- The part passes 0.34 N m at stall from a small pinion to the one it is fixed on, in a greased servo gearbox.
- Datum: top of a fixed hood, 6.4 mm across, on this wheel's own axis. The hood reaches down past the wheel's teeth.
- Driver: 12 teeth, module 0.3, shift +0.6, 9 mm away, free teeth from -4.8 to -2.65. Reduction 4:1.
- Carrier: a hard pinion of 9 teeth, module 0.4, shift +0.5, standing on the hood. Its teeth are turned down to 3.9 across from 0 to 2.4. It enters from above and cannot stand a press fit.
- Room: other parts turn or stand below -4.8 and above 2.9. Above -2.6, a pinion 6.9 across turns on the driver's axis. Case walls are 8.35 from this axis.
- Make 1,500 a year.

The teeth must run well below the place where the wheel is held, with a fixed hood between. That makes it a bell: a toothed rim at the bottom, a sleeve round the hood and a roof keyed to the pinion.

There are 48 teeth for 4:1, shifted in by 0.6 to keep the 9 mm centres. Their 1.6 mm face starts 0.3 mm above the parts below. The sleeve is 7 mm inside and 8.6 outside, which leaves 0.3 mm round the hood and 1.25 mm to the neighbouring pinion. Its outside is also far below the tooth roots, so the hob passes.

The roof is 2.1 mm thick and hangs 0.3 mm over the hood. Its hole is broached to the pinion's teeth, 3.92 mm across for a bond gap, with a countersink on top where the pinion enters. Stainless 420 is turned, broached, hobbed and then hardened to 54 HRC.

CAD program (CadQuery, mm):

```python
"""Second wheel, from the underside of its teeth, which lies 4.5 mm below the top of the hood.
GEAR_1_Z, HOOD_TOP, BELL_TOP and WHEEL_2_Z are heights above the underside of the servo's case."""

from math import acos, cos, pi, radians, sin, tan
import cadquery as cq

SEAM_BREAK = 0.1
EDGE_BREAK = 0.3
LEAD_IN = 0.3


class Gear:
    def __init__(self, module, teeth, shift, backlash=0.01, topped=0):  # backlash: off the tooth's thickness; topped: off the tip diameter
        self.module, self.teeth, self.shift = module, teeth, shift
        self.backlash, self.topped = backlash, topped


PRESSURE_ANGLE = 20
WHEEL_BACKLASH = 0.05
WHEEL_TOPPED = 0.04
WHEEL_2 = Gear(0.3, 48, -0.6, WHEEL_BACKLASH, WHEEL_TOPPED)
PINION_2 = Gear(0.4, 9, 0.5, topped=0.08)
FACE_1 = 1.1
FACE_2 = 1.6
WHEEL_GAP = 0.3
STUB_2 = 3.9
STUB_RELIEF = 0.05
BOND_GAP, FLANK_GAP = 0.02, 0.02  # hard wheels this small would crack in a press fit, so they are keyed, and bonded with retaining compound
GEAR_1_Z = 24.4
BELL_D, BELL_BORE, BELL_TOP = 8.6, 7, 32.7
HOOD_TOP = 30.3
WHEEL_2_Z = GEAR_1_Z + FACE_1 + WHEEL_GAP


def end_break(d, z, way, size=LEAD_IN):
    """What a chamfer takes off the upper (way 1) or lower (way -1) end of a round or toothed piece."""
    return (
        cq.Workplane("XZ")
        .polyline([(d / 2 - 2 * size, z + way * size), (d / 2 + size, z - 2 * way * size), (d / 2 + size, z + way * size)])
        .close()
        .revolve(360, (0, 0, 0), (0, 1, 0))
    )


def tip_d(gear):
    return gear.module * (gear.teeth + 2 + 2 * gear.shift) - gear.topped


def root_d(gear):
    return gear.module * (gear.teeth - 2.5 + 2 * gear.shift)


def flank(gear, tip):
    """Points (radius, half the tooth's angle) up one involute flank, from the root's fillet to that tip diameter."""
    pressure, pitch_r = radians(PRESSURE_ANGLE), gear.module * gear.teeth / 2
    base_r, root_r = pitch_r * cos(pressure), root_d(gear) / 2
    thickness = gear.module * (pi / 2 + 2 * gear.shift * tan(pressure)) - gear.backlash
    start = max(base_r, root_r + 0.4 * gear.module)
    points = []
    for r in (start + (tip / 2 - start) * k / 4 for k in range(5)):
        roll = acos(min(base_r / r, 1))
        points.append((r, thickness / (2 * pitch_r) + tan(pressure) - pressure - tan(roll) + roll))
    return points


def toothed(gear, tip=None):
    """The outline of a spur gear, with a tooth on +x."""
    rise, root_r, pitch = flank(gear, tip or tip_d(gear)), root_d(gear) / 2, 2 * pi / gear.teeth
    at = lambda r, angle: (r * cos(angle), r * sin(angle))
    (foot_r, foot), (tip_r, land) = rise[0], rise[-1]
    outline = cq.Workplane("XY")
    for k in range(gear.teeth):
        turn = k * pitch
        outline = (
            outline.spline([at(r, turn - half) for r, half in rise])
            .threePointArc(at(tip_r, turn), at(tip_r, turn + land))
            .spline([at(r, turn + half) for r, half in reversed(rise)])
            .threePointArc(at(root_r, turn + pitch / 2), at(foot_r, turn + pitch - foot))
        )
    return outline.close()


def stub_hole(gear, stub_d):
    """The broached hole of a wheel: its pinion's teeth, centred on their ground tips and clear at their roots."""
    hole = Gear(gear.module, gear.teeth, gear.shift + STUB_RELIEF, gear.backlash - FLANK_GAP)
    return toothed(hole, stub_d + BOND_GAP)


def stub_mouth(gear, stub_d, z):
    """The countersink that leads the pinion into that hole, from above."""
    mouth_r, root_r = stub_d / 2 + SEAM_BREAK, root_d(gear) / 2
    return cq.Workplane(obj=cq.Solid.makeCone(mouth_r, root_r, mouth_r - root_r, cq.Vector(0, 0, z), cq.Vector(0, 0, -1)))


height = BELL_TOP - WHEEL_2_Z

wheel = toothed(WHEEL_2).extrude(FACE_2).cut(end_break(tip_d(WHEEL_2), 0, -1))
# The bell covers the motor hood
wheel = (
    wheel.union(cq.Workplane("XY").circle(BELL_D / 2).extrude(height))
    .faces(">Z")
    .edges()
    .chamfer(EDGE_BREAK)
    .cut(cq.Workplane("XY").circle(BELL_BORE / 2).extrude(HOOD_TOP + WHEEL_GAP - WHEEL_2_Z))
    .cut(stub_hole(PINION_2, STUB_2).extrude(height))
    .cut(stub_mouth(PINION_2, STUB_2, height))
)

result = wheel
```
